Two soft stops at each end of a linear module catch its slider when it overruns gently, as in homing, with 341 N shared between the pair. Between the fixed end faces the slider has 122.3 mm of free movement, of which 110 mm must remain with stops at both ends, and screw heads on the slider stand 1.4 mm proud of the steel face that strikes them. Each stop fits a 3.8 mm hole, either right through a 4 mm steel plate with at least 0.2 mm free behind it or 4.5 mm deep in aluminium, may be up to 6.5 mm across, meets some grease, and is needed 12,000 times a year.

TPU is tough, resists grease and can be moulded with its fixing in one piece, so no screw or glue is needed.

The free movement allows at most 6.1 mm of height per end. I take 5 mm, which leaves 112.3 mm of travel and lets the stop give 3.6 mm before the screw heads touch. The head is 6 mm across at its base. It tapers by 3 degrees for release from the mould, and its rim is rounded, which leaves a flat tip about 4 mm across. Half of 341 N on that tip is about 14 N/mm² at first touch, and less as the tip spreads; this is to be tested.

The stem is 4.2 mm across, with a 4.5 mm barb, both squeezed by the 3.8 mm hole. A 3.4 mm tip starts it. It is moulded 3.5 mm long, but TPU keeps its volume, so the squeezed stem grows to about 4.15 mm. It then stands out about 0.15 mm behind the thinner plate, within the 0.2 mm free there, and does not bottom in the blind hole.

It is a stop for homing, not for a crash at full speed.

CAD program (FreeCAD, mm):

```python
"""Bumper."""

import math

import FreeCAD as App
import Part
from FreeCAD import Vector

BREAK = 0.2
BUMPER_D = 6
BUMPER_H = 5
STEM_D = 4.2
STEM_L = 3.5
BARB_D, BARB_L, STEM_TIP_D = 4.5, 1.5, 3.4
BUMPER_R = 0.8
BUMPER_DRAFT = 3

top_r = BUMPER_D / 2 - BUMPER_H * math.tan(math.radians(BUMPER_DRAFT))
bumper = Part.makeCone(BUMPER_D / 2, top_r, BUMPER_H)
top_edges = [e for e in bumper.Edges if e.CenterOfMass.z > BUMPER_H - 0.01]
bumper = bumper.makeFillet(BUMPER_R, top_edges)

barb = BARB_L - STEM_L
profile = Part.makePolygon([
    Vector(0, 0, 0),
    Vector(0, 0, -STEM_L),
    Vector(STEM_TIP_D / 2, 0, -STEM_L),
    Vector(BARB_D / 2, 0, barb),
    Vector(STEM_D / 2, 0, barb + BREAK),
    Vector(STEM_D / 2, 0, 0),
    Vector(0, 0, 0),
])
stem = Part.Face(profile).revolve(Vector(0, 0, 0), Vector(0, 0, 1), 360)

result = bumper.fuse(stem).removeSplitter()
Part.show(result)
```
